Along each side of an orchard robot's rack runs a strip of ultrasonic sensors. It needs a housing that protects it from branches and hides its cable.

1. Strip: 1,450 mm long, 26 mm high, 14 mm deep, 0.45 kg, with six heads 280 mm apart. Each head's face is 14 mm across and must look out freely. The strip is stuck in with 1.5 mm tape.
2. The rack's side is 1,730 mm long. The housing is screwed to it with M5 into a slot at the rail's middle height, 8 mm wide and 12.2 mm deep.
3. The heads' axes lie 37 mm below that slot.
4. The cable, 4 mm thick, comes from below near one end. On the left side the corner sensor's cable, just as thick, comes in beside it. Water must be able to leave.
5. The same part serves both sides. Sun, rain and 3 g of shaking; 60 a year.

A stock PVC duct of 45 x 70 x 2.5 mm needs no tooling, doesn't rust and weighs little. It is sawn to 1,724 mm, so that a 3 mm plug at each end brings it flush with the rack.

The 70 mm height lets screws and sensors pass each other. Three screws cross the duct 27 mm above its middle, and the six windows lie 10 mm below it, which makes the 37 mm asked for. The windows are 16 mm, 2 mm more than the heads, to allow for how the strip is stuck in.

Each screw hole is 8.2 mm and runs through both walls, for an 8 mm sleeve that keeps the soft duct from being squeezed. Alone it can't: the rail's slot is 8 mm wide too, so the sleeve slips into it, and the screw's 8.5 mm head overlaps the duct by only 0.15 mm round the hole. So each sleeve has a steel washer of 15 x 2 mm at both ends, one to bridge the slot and one under the head. The first holds the duct 2 mm off the rail. The screws are 60 mm long, which takes them 11 mm into the slot, and are tightened to 2 N m. A 10 mm hole in the floor near each end lets the cable in at one, or the left side's two side by side, and water out at both. With one at each end, the duct can be turned round for the other side. Three slots of 320 x 10 mm are routed in the floor. Through them the strip can be pressed onto its tape. In the top they would let rain and leaves fall in; in the floor they can stay open, and let water out too.

CAD program (FreeCAD, mm):

```python
"""Side duct. Along y, its windows looking to +x, z up; origin in its middle, 27 mm below the rail's slot."""

import FreeCAD as App
import Part
from FreeCAD import Vector

RAIL_FRONT = 620
RACK_REAR = -1110
RACK_FRONT = RAIL_FRONT
RACK_Z = 1310
SIDE_DUCT, SIDE_DUCT_Z, SIDE_DUCT_SCREWS, SIDE_EYES, SIDE_EYE_PITCH, SIDE_SLOT, SIDE_SLOT_PITCH = (45, 70, 2.5), 1283, (-760, 0, 760), 6, 280, (320, 10), 520
PLUG_T = 3
SIDE_DUCT_L = RACK_FRONT - RACK_REAR - 2 * PLUG_T
UP = Vector(0, 0, 1)
DOWN = Vector(0, 0, -1)
RIGHT = Vector(1, 0, 0)
CRUSH = {5: 8, 6: 12, 8: 14}  # where a screw crosses a hollow section, a sleeve of this diameter keeps the walls apart
CRUSH_HOLE = {d: round(outside + 0.2, 1) for d, outside in CRUSH.items()}


def holes(d, depth, way, *places):
    """Holes that sink from the places, in faces that look the given way."""
    return [Part.makeCylinder(d / 2, depth, p, -way) for p in places]


def rounded_bar(w, h, r, length):
    """A bar along y, centred on the origin, its long edges rounded."""
    bar = Part.makeBox(w, length, h, Vector(-w / 2, -length / 2, -h / 2))
    return bar.makeFillet(r, [e for e in bar.Edges if e.BoundBox.YLength > length / 2])


def box_section(w, h, wall, length):
    outside = rounded_bar(w, h, 2 * wall, length)
    return outside.cut(rounded_bar(w - 2 * wall, h - 2 * wall, wall, length))


def slot(length, width, depth, y, z):
    """A round-ended slot along y, cut upwards from z."""
    r = width / 2
    s = length / 2 - r
    a, b = Vector(r, y - s, z), Vector(r, y + s, z)
    c, d = Vector(-r, y + s, z), Vector(-r, y - s, z)
    wire = Part.Wire([
        Part.LineSegment(a, b).toShape(),
        Part.Arc(b, Vector(0, y + s + r, z), c).toShape(),
        Part.LineSegment(c, d).toShape(),
        Part.Arc(d, Vector(0, y - s - r, z), a).toShape(),
    ])
    return Part.Face(wire).extrude(UP * depth)


SIDE_EYE_AT = [(k - (SIDE_EYES - 1) / 2) * SIDE_EYE_PITCH for k in range(SIDE_EYES)]
SIDE_EYE_Z = -10

w, h, wall = SIDE_DUCT
duct = box_section(w, h, wall, SIDE_DUCT_L)
cuts = holes(CRUSH_HOLE[5], w, RIGHT, *(Vector(w / 2, y, RACK_Z - SIDE_DUCT_Z) for y in SIDE_DUCT_SCREWS))  # for sleeves, each between two washers 15 x 2
cuts += holes(16, wall, RIGHT, *(Vector(w / 2, y, SIDE_EYE_Z) for y in SIDE_EYE_AT))
cuts += holes(10, wall, DOWN, *(Vector(0, s * (SIDE_DUCT_L / 2 - 35), -h / 2) for s in (-1, 1)))  # cable entry and drain
cuts += [slot(*SIDE_SLOT, wall, k * SIDE_SLOT_PITCH, -h / 2) for k in (-1, 0, 1)]  # slots to press the strip home, in the floor to keep rain out

result = duct.cut(cuts).removeSplitter()
Part.show(result)
```
